Connect the middle pole of a 500 A main breaker to the middle of three level busbars above it. The datum is the pole's terminal screw, M10, on the terminal's front face.

- The terminal lies in a pocket 32 mm wide, which reaches 14 mm below the screw and is open at the top.
- The target bar is 50 mm high, centred 256.5 mm straight above. Its front face lies 40 mm further back than the terminal's. Two M8 bolts go through it, 12.5 mm above and below its centre.
- Another phase's bar crosses in between, from 156.5 to 206.5 mm up, its front face also 40 mm back. Keep at least 5.5 mm of air.
- The conductors at both sides start 45 mm away and spread to 80 mm.
- A voltmeter lead with an M4 ring is fitted from the front, about 50 mm up.

Short circuit 52.5 kA peak. 400 a year.

Terminal and bar are in line, so the riser is a straight strip with one set-back. The crossing bar decides where that comes. The riser keeps the terminal's plane until it is level with that bar, then goes back 40 mm at 45°. The nearest point is the bar's top edge, 10.6 mm away.

The upper bend runs out 1 mm below the target bar, so the joint lies flat over the full 50 mm.

The section is 30 x 10 mm: it fits the 32 mm pocket and carries 500 / 300 = 1.7 A/mm². In a short circuit, even with the neighbours 45 mm away all along, 0.2 × 52.5² / 45 = 12.3 N/mm over 244 mm between bolts gives 12.3 × 244² / 8 / 1500 = 61 MPa.

It is cut from ETP copper plate and bent on a brake. The joint holes are drilled after bending, so that the bends' tolerance doesn't shift them. An M4 thread takes the voltmeter lead without a nut behind.

CAD program (CadQuery, mm):

```python
"""Riser L2."""

from math import radians, tan
import cadquery as cq

CLEAR = {3: 3.4, 4: 4.5, 5: 5.5, 6: 6.6, 8: 9, 10: 11, 12: 13.5}  # clearance holes, ISO 273
BUS_PLATE_Y = 300
INSULATOR_H = 40
BUS_W = 50
BUS_T = 10
BUS_Z, BUS_PITCH = 2310, 75
BUS_ZS = [BUS_Z - k * BUS_PITCH for k in (-1, 0, 1)]
BUS_BACK = BUS_PLATE_Y - INSULATOR_H
BUS_FRONT = BUS_BACK - BUS_T
JOINT_BOLTS = (-12.5, 12.5)
MAIN_Z = 1940
MAIN_PAD = 113.5  # terminal screws from the breaker's middle
MAIN_PLATE_Y = 250
BAR_W, BAR_T, BAR_R = 30, 10, 12  # risers and incoming bars
BAR_BACK = MAIN_PLATE_Y - INSULATOR_H
SPREAD = (30, 75)  # from a terminal screw to the two corners of the spread
RISER_SET = 45  # angle of the risers' two bends

phase = 1

joint, offset = BUS_ZS[phase] - MAIN_Z - MAIN_PAD, BUS_FRONT - BAR_BACK
knee = joint - BUS_W / 2 - 8
bend = knee - offset / tan(radians(RISER_SET))
mitre = BAR_T / 2 * tan(radians(RISER_SET / 2))
start, end = -12.5, joint + BUS_W / 2

# corners of the two bends, in y and z
inner = [(bend - mitre, 0), (knee + mitre, BAR_T - offset)]
outer = [(bend + mitre, BAR_T), (knee - mitre, -offset)]


def corners(points):
    """Selects the edges along x through two points of the section."""
    a, b = (cq.selectors.NearestToPointSelector((0, y, z)) for y, z in points)
    return a + b


bar = (
    cq.Workplane("YZ")
    .polyline([
        (start, 0), inner[0], outer[1], (end, -offset),
        (end, BAR_T - offset), inner[1], outer[0], (start, BAR_T),
    ])
    .close()
    .extrude(BAR_W / 2, both=True)
    .edges(corners(inner)).fillet(BAR_R)
    .edges(corners(outer)).fillet(BAR_R + BAR_T)
)

terminal = cq.Workplane("XY").circle(CLEAR[10] / 2).extrude(BAR_T)
bolts = (
    cq.Workplane("XY", origin=(0, 0, -offset))
    .pushPoints([(0, joint + y) for y in JOINT_BOLTS])
    .circle(CLEAR[8] / 2)
    .extrude(BAR_T)
)
tap = cq.Workplane("XY").center(0, sum(SPREAD) / 2).circle(4 / 2).extrude(BAR_T)  # the voltmeter's tap

result = bar.cut(terminal).cut(bolts).cut(tap)
```
